This floor of an upright freezer's machine room joins the side panels and stands on the castors. In mm: x from the middle, y back from the front, z above ground; points are x/y.

- Side panels: inner faces x ±307; flange edges x ±268 in front, ±288 at the rear, y 711.
- M10 castors at ±274/80 and ±274/665, seats at z 47; M10 levelling feet at ±286/20.
- Compressor, 8 kg: M8 bolts at x -91.5 and 111.5, y 479 and 601.
- M4 screws from above: inverter 262/225, 262/405; condenser 30/284, 202/284; drier 120/694; baffles at x -250, -50, 230, 262, y 181.
- Front cover: M4, x ±170, z 29. Rear stays: M8, x ±277, z 35. Rear guard: M4, x ±148, z 36.
- The freezer weighs 122 kg and its six shelves carry 300 N each: (122 × 9.81 + 1800) / 4 = 749 N per castor, evenly shared.
- Indoors, 5 to 35 °C, cleaned with 70% ethanol. 3,000 a year.

The pan has to gather many fixings in one plate and bring 749 N from each castor into the side panels. I make it from 3 mm DC01 steel, laser cut and folded. Powder insulates, so the pan is coated only after its nuts and the side panels are welded on.

The castors' centres lie 30 mm inside the side flanges, so the plate bends there. Bending stress falls with the square of thickness: a 1 mm sheet would see nine times as much.

All four edges turn down 25 mm. The side flanges lie flat on the side panels for spot welding. The front and rear ones fit between the panels' own flanges with 0.2 mm at each end, and take the screws of cover, stays and guard.

At 3 mm the plate holds 3 / 0.7 = 4 turns of an M4 thread, so nine screws go into tapped holes. M8 and M10 need more depth; their holes, 10.5 and 12.5 mm, take the collars of weld nuts. So do the 6 mm holes for inverter and guard. All threads, the weld nuts' too, are masked during coating.

CAD program (CadQuery, mm):

```python
"""Base pan."""

import cadquery as cq

SHEET = 1
PAN_T = 3
SEAM = 0.2  # between flanges that meet edge to edge
PILOT = 3.2
NUT_HOLE = {4: 6, 8: 10.5, 10: 12.5}  # take the collars of weld nuts DIN 929
HALF = 308
DEPTH = 712
REAR = DEPTH - SHEET
SKIRT_Z = 25
PAN_Z = 50
OPEN_X, REAR_X, LAP = 268, 288, 16  # inner edges of the side panels' flanges; depth of the floor strip drawn with each flange
COMPRESSOR = (10, 540)
MOUNT_PITCH = (203, 122)
DRIER = (85, 678)
CONDENSER = (116, 209)
FIN_W = 32
SHROUD_W, SHROUD_Y = 198, (CONDENSER[1] - FIN_W / 2, 270)
INVERTER = (262, 315)
COVER_TABS = (-170, 170)
CASTORS = [(s * 274, y) for y in (80, 665) for s in (-1, 1)]
FEET = [(-286, 20), (286, 20)]


def pair(middle, pitch):
    return middle - pitch / 2, middle + pitch / 2


# Holes in the floor, as (x, y)
BAFFLE_SCREWS = [(x, SHROUD_Y[0] - 12) for x in (-250, -50, 230, 262)]
SHROUD_SCREWS = [(x, SHROUD_Y[1] + 14) for x in pair(CONDENSER[0], SHROUD_W - 26)]
DRIER_SCREW = (DRIER[0] + 35, DRIER[1] + 16)
INVERTER_SCREWS = [(INVERTER[0], y) for y in pair(INVERTER[1], 180)]
MOUNTS = [(x, y) for x in pair(COMPRESSOR[0], MOUNT_PITCH[0]) for y in pair(COMPRESSOR[1], MOUNT_PITCH[1])]

# Holes in the front and rear flanges, as (x, z)
STAY_BOLTS = [(x, 35) for x in (-277, 277)]
GUARD_SCREWS = [(x, 36) for x in (-148, 148)]
TAB_SCREWS = [(x, 29) for x in COVER_TABS]


def flange(y, inward, half_width):
    """A flange whose outer face is at y, with the strip of floor that it bends from."""
    inner = y + inward * PAN_T
    lap = y + inward * LAP
    return (
        cq.Workplane("YZ", origin=(-half_width, 0, 0))
        .polyline([
            (y, SKIRT_Z), (y, PAN_Z), (lap, PAN_Z),
            (lap, PAN_Z - PAN_T), (inner, PAN_Z - PAN_T), (inner, SKIRT_Z),
        ])
        .close()
        .extrude(2 * half_width)
        .edges(cq.selectors.NearestToPointSelector((0, inner, PAN_Z - PAN_T)))
        .fillet(PAN_T)
        .edges(cq.selectors.NearestToPointSelector((0, y, PAN_Z)))
        .fillet(2 * PAN_T)
    )


# Floor with its side flanges
x = HALF - SHEET
pan = (
    cq.Workplane("XZ", origin=(0, 2 * PAN_T, 0))
    .polyline([
        (-x, SKIRT_Z), (-x, PAN_Z), (x, PAN_Z), (x, SKIRT_Z),
        (x - PAN_T, SKIRT_Z), (x - PAN_T, PAN_Z - PAN_T),
        (PAN_T - x, PAN_Z - PAN_T), (PAN_T - x, SKIRT_Z),
    ])
    .close()
    .extrude(-(REAR - 4 * PAN_T))
    .edges("|Y").edges(">>Z[1]").fillet(PAN_T)
    .edges("|Y").edges(">>Z").fillet(2 * PAN_T)
)
pan = pan.union(flange(0, 1, OPEN_X - SEAM)).union(flange(REAR, -1, REAR_X - SEAM))

# Floor holes
pan = (
    pan.copyWorkplane(cq.Workplane("XY", origin=(0, 0, PAN_Z)))
    .pushPoints(CASTORS + FEET).hole(NUT_HOLE[10], 6)
    .pushPoints(MOUNTS).hole(NUT_HOLE[8], 6)
    .pushPoints(INVERTER_SCREWS).hole(NUT_HOLE[4], 6)
    .pushPoints(BAFFLE_SCREWS + SHROUD_SCREWS + [DRIER_SCREW]).hole(4, 6)
)

# Front flange holes
pan = pan.copyWorkplane(cq.Workplane("XZ")).pushPoints(TAB_SCREWS).hole(4, 6)

# Rear flange holes
pan = (
    pan.copyWorkplane(cq.Workplane("XZ", origin=(0, REAR - 2 * PAN_T, 0)))
    .pushPoints(STAY_BOLTS).hole(NUT_HOLE[8], 3 * PAN_T)
    .pushPoints(GUARD_SCREWS).hole(NUT_HOLE[4], 3 * PAN_T)
    .pushPoints([(0, 33)]).hole(PILOT, 3 * PAN_T)
)
slots = (
    cq.Workplane("XZ", origin=(0, REAR, 0))
    .pushPoints([(-24, 34), (24, 34)])
    .rect(16, 6)
    .extrude(2 * PAN_T)
    .edges("|Y")
    .fillet(1)
)

result = pan.cut(slots)
```
